The upper, sliding section of a hand control's stem is needed, 100 a year. It slides over a fixed tube of 15.875 mm outside diameter, which has a 6 mm spring button on its rear side, 20 mm below its upper end. The user must be able to choose between three lengths, 25 mm apart, and at the shortest the fixed tube reaches 112 mm into this part. At the top a grip fitting enters with a spigot 15.6 mm across and 20 mm long, fixed by adhesive and a 4 mm cross dowel 10 mm below the end. The hand pushes with 60 N, 324 mm above this part's lower end and 72 mm above its upper end. Play at the hand should be small. It is used outdoors and has to stay light.

Drawn 7075-T6 tube, 19 mm outside with a 1.6 mm wall, is light and strong, and its 15.8 mm bore already suits the grip's spigot. The length is 324 − 72 = 252 mm.

That bore is too tight for the 15.875 mm tube, so I ream the lower 115 mm to 16 mm. This covers the full 112 mm of overlap, leaves 0.125 mm to slide in, and keeps the rest of the wall whole.

Button holes are 6.05 mm, through the rear wall only, at 42, 67 and 92 mm from the lower end. At the longest setting 62 mm of overlap remains. The middle hole then lies just above the end of the fixed tube, where 60 × 257 = 15.4 N m acts on about 237 mm³: 65 MPa, far below what 7075 bears.

The dowel hole runs from side to side, so it lies where fore-and-aft pushes stress the tube least. Anodising protects the surface.

CAD program (build123d, mm):

```python
"""Outer stem. z (t in the lists of holes) runs up the stem, and the part's lower end lies at z = 228; +y is the rear."""

from build123d import *

STEM_D = 19
STEM_WALL = 1.6
STEM_BORE, STEM_REAMED, BUTTON_HOLE = 16, 115, 6.05  # the lower end is reamed for the fixed tube, which leaves 0.6 mm of shake in all at the hand at the shortest setting, 1.2 mm at the longest
OUTER_FROM = 228
OUTER_TO = 480
HEIGHT_HOLES = [320 - 25 * k for k in range(3)]
COLLAR_PIN_T = OUTER_TO - 10
PIN_GRIP = 0.02
OUTWARD = Rot(0, 90, 0)


def cross_hole(diameter, z, turn=0):
    """A hole right across a piece that lies along z: along x, turned about z."""
    return Pos(0, 0, z) * Rot(0, 0, turn) * OUTWARD * Solid.make_cylinder(diameter / 2, 60, Plane.XY.offset(-30))


def tube(outside, bore, length, start=0):
    with BuildPart() as piece:
        with BuildSketch(Plane.XY.offset(start)):
            Circle(outside / 2)
            Circle(bore / 2, mode=Mode.SUBTRACT)
        extrude(amount=length)
    return piece.part


def button_holes(diameter, holes):
    """holes: (t, side), through one wall; side -1 is the front."""
    return [Solid.make_cylinder(BUTTON_HOLE / 2, diameter, Plane((0, 0, t), z_dir=(0, side, 0))) for t, side in holes]


OUTER_HOLES = [(t, 1) for t in HEIGHT_HOLES]

with BuildPart() as stem:
    add(tube(STEM_D, STEM_D - 2 * STEM_WALL, OUTER_TO - OUTER_FROM, OUTER_FROM))
    with BuildSketch(Plane.XY.offset(OUTER_FROM)):
        Circle(STEM_BORE / 2)
    extrude(amount=STEM_REAMED, mode=Mode.SUBTRACT)
    add([*button_holes(STEM_D, OUTER_HOLES), cross_hole(4 + PIN_GRIP, COLLAR_PIN_T)], mode=Mode.SUBTRACT)

result = stem.part
```
